The robot's neck is two halves that close on a foot below and a head above. Design the right half. Datum: the lower hinge's axis at the seam; y up the neck, z rearward, depth to the right.

- Foot: a lug 4.8 mm wide, centred on the seam, 3 mm in radius. The left half's 3 mm pin passes through it and ends in a hexagon tip for a 2.5 mm hole, from 2.5 to 5.3 mm depth.
- Head: a lug of the same width, 2.7 mm in radius, at y 20. A 3 mm pin sticks out of it to 5.3 mm depth. The lug's lower rear corner reaches 3.8 mm from the axis, and stops on the neck's top when the head tips back.
- Left half: a 2.4 mm hole, 3 mm deep, at y 14.2, z 0.5.

The head weighs about 20 g. It is aimed by hand and must then stay put. The upper hinge should hold about 50 N mm, half of it here. No tools or glue. 200,000 a year.

Friction is the only thing that holds the head, so the upper eye is the heart of this part. A plain tight bore would be either loose or too stiff, with the smallest error. I bore it to 3.2 mm and leave three pads that measure 2.94 mm across. The ring bends between them like a spring. I estimate 27 N mm from this side, still to be tested. The mould's pins need tuning to about 0.02 mm, because the torque follows that fit.

The body fills the neck from y 3.7 to 16.9, which clears the rounds of both lugs. Its top is the stop for the head lug's rear corner. Beside them it continues as cheeks, from 2.5 to 5.3 mm depth. The lower cheek takes the left half's tip in a 2.5 mm hole, inside a round barrel. A peg, 2.8 mm long and tight at its root, closes the halves near the top.

It is moulded in ABS, parted at the cheeks' inner face, and cored from the seam, 3 mm deep, from y 5.7 to 15 and from z -2 to 2.7. A core that ended short of the peg, at y 10.7, would leave a solid lump above it, 6.2 mm high, up to 8.8 mm wide and 4.5 to 5.3 mm thick, which would sink and slow the moulding. So the core runs on beside the peg, and leaves a foot 2.6 mm wide that ties the peg to the top wall. The walls round the core are 1.4 to 2.6 mm.

The model, in CadQuery:

```python
"""Right neck half."""

from math import radians, tan
import cadquery as cq

crush, crush_band, crush_ramp = 0.1, 0.7, 0.3  # the band's corners are this much wider than the hole; its length and ramps
slip = 0.05  # play of what is only located
lead_in = 0.4
play = 0.2  # running clearance
draft_angle, deep_draft = 1, 0.6
neck_length = 20
knuckle_pin_d, knuckle_r, fork_x = 3, 2.7, 2.5
hinge_eye_d = knuckle_pin_d + play
hinge_grip = 0.06
hinge_pad = 30
cheek_land = 1.4
hinge_tip_d = 2.5
neck_x, barrel_d, barrel_x = 5.3, 6.6, 9
neck_outline = [(-2.2, 3.7), (3.4, 3.7), (4.2, 6), (4.2, 15), (5, 16), (4.4, 16.9), (-2.6, 16.9), (-4.6, 12.5), (-4.6, 6.5)]
neck_main = neck_outline[:3] + [(4.2, 16.9)] + neck_outline[6:]  # the outline without its rear horn
neck_horn = [(0, 9.75), (5, 16), (4.4, 16.9), (0, 16.9)]  # the horn, run on into the neck
neck_cheek = [(-2, 0), (3, 0), (3, neck_length - 3.4), (2, neck_length), (-2, neck_length)]
neck_chamfer = 1.7
neck_channel_at, neck_channel = (0.8, 10.3), (2.6, 10, 0.8)  # width, length, depth
neck_core_at, neck_core = (0.35, 10.35), (4.7, 9.3, 3)
neck_peg_at, neck_peg_d, neck_peg_length = (0.5, 14.2), 2.4, 2.8
neck_peg_foot = 2.6  # width of what the core leaves under the peg; it runs into the top wall


def level(z, at=(0, 0)):
    return cq.Workplane("XY", origin=(*at, z))


def rounded(width, length):
    return cq.Sketch().rect(width, length).vertices().fillet(0.5)


def turned(outline, arc=360):
    """A solid of revolution about Z through the (radius, z) corners."""
    return cq.Workplane("XZ").polyline(outline).close().revolve(arc, (0, 0), (0, 1))


def taper(d, root, tip):
    """A drafted pin on the Z axis, of diameter d at its root."""
    return turned([(0, root), (d / 2, root), (d / 2 - abs(tip - root) * tan(radians(deep_draft)), tip), (0, tip)])


def padded_bore(bore, tight_d, z0, z1, angle, ramp=0.5):
    """A bore on the Z axis, less three pads of that angle that are tight_d across from z0 to z1, and run out toward both ends."""
    r = tight_d / 2
    pad = turned([(r, z0), (r, z1), (r + 0.2, z1 + ramp), (r + 0.2, z0 - ramp)], angle)
    for k in range(3):
        bore = bore.cut(pad.rotate((0, 0, 0), (0, 0, 1), 90 - angle / 2 + 120 * k))
    return bore


def friction_eye(z0, z1, land):
    """A hinge eye along Z, with its pads in the middle."""
    r, middle = hinge_eye_d / 2, (z0 + z1) / 2
    bore = turned([(0, z0), (r + 0.15, z0), (r, z0 + 0.15), (r, z1 - 0.15), (r + 0.15, z1), (0, z1)])
    return padded_bore(bore, knuckle_pin_d - hinge_grip, middle - land / 2, middle + land / 2, hinge_pad)


def neck_half():
    """X rearward, Y up the neck from its lower hinge, Z across; the seam is at Z = 0."""
    thickness = neck_x - fork_x
    inner = (
        level(fork_x).polyline(neck_main).close().extrude(-fork_x, taper=draft_angle)
        .union(level(fork_x).polyline(neck_horn).close().extrude(-fork_x, taper=draft_angle))
    )
    outer = (
        level(fork_x).polyline(neck_outline).close().extrude(thickness)
        .faces(">Z").edges().filter(lambda e: e.Center().x < -knuckle_r)
        .chamfer(neck_chamfer)
    )
    cheek = (
        level(fork_x).polyline(neck_cheek).close().extrude(thickness)
        .union(level(fork_x, (0, neck_length)).circle(knuckle_r).extrude(thickness))
    )
    barrel = level(fork_x).circle(barrel_d / 2).extrude(barrel_x - fork_x, taper=draft_angle)

    channel = (
        level(neck_x, neck_channel_at)
        .placeSketch(rounded(*neck_channel[:2]))
        .extrude(-neck_channel[2], taper=draft_angle)
    )
    # the foot under the peg widens away from the seam
    foot_width = neck_peg_foot + 2 * neck_core[2] * tan(radians(draft_angle))
    foot = (
        level(neck_core[2], neck_peg_at)
        .rect(foot_width, foot_width)
        .extrude(-neck_core[2], taper=draft_angle)
    )
    core = (
        level(0, neck_core_at)
        .placeSketch(rounded(*neck_core[:2]))
        .extrude(neck_core[2], taper=draft_angle)
        .cut(foot)
    )
    eye = friction_eye(fork_x, neck_x, cheek_land).translate((0, neck_length, 0))
    return inner.union(outer).union(cheek).union(barrel).cut(channel).cut(core).cut(eye)


# hole for the hinge pin's tip, with a lead-in at the mouth
tip_r = hinge_tip_d / 2
tip_hole = turned([
    (0, -fork_x),
    (tip_r + lead_in, -fork_x),
    (tip_r, -fork_x - lead_in),
    (tip_r, -neck_x),
    (0, -neck_x),
])

# the peg slips in a round hole; only the corners of its band crush
loose, tight = neck_peg_d - slip, neck_peg_d + crush
peg_lead = 0.3
band_end = lead_in + crush_band
peg = (
    level(0, neck_peg_at)
    .polygon(6, tight)
    .workplane(offset=band_end).polygon(6, tight)
    .workplane(offset=crush_ramp).polygon(6, loose)
    .workplane(offset=neck_peg_length - peg_lead - band_end - crush_ramp).polygon(6, loose)
    .workplane(offset=peg_lead).polygon(6, loose - 2 * peg_lead)
    .loft(ruled=True)
)

right = (
    neck_half().mirror("XY")
    .cut(tip_hole)
    .cut(taper(knuckle_pin_d, -barrel_x, -neck_x))
    .union(peg)
)

result = right
```
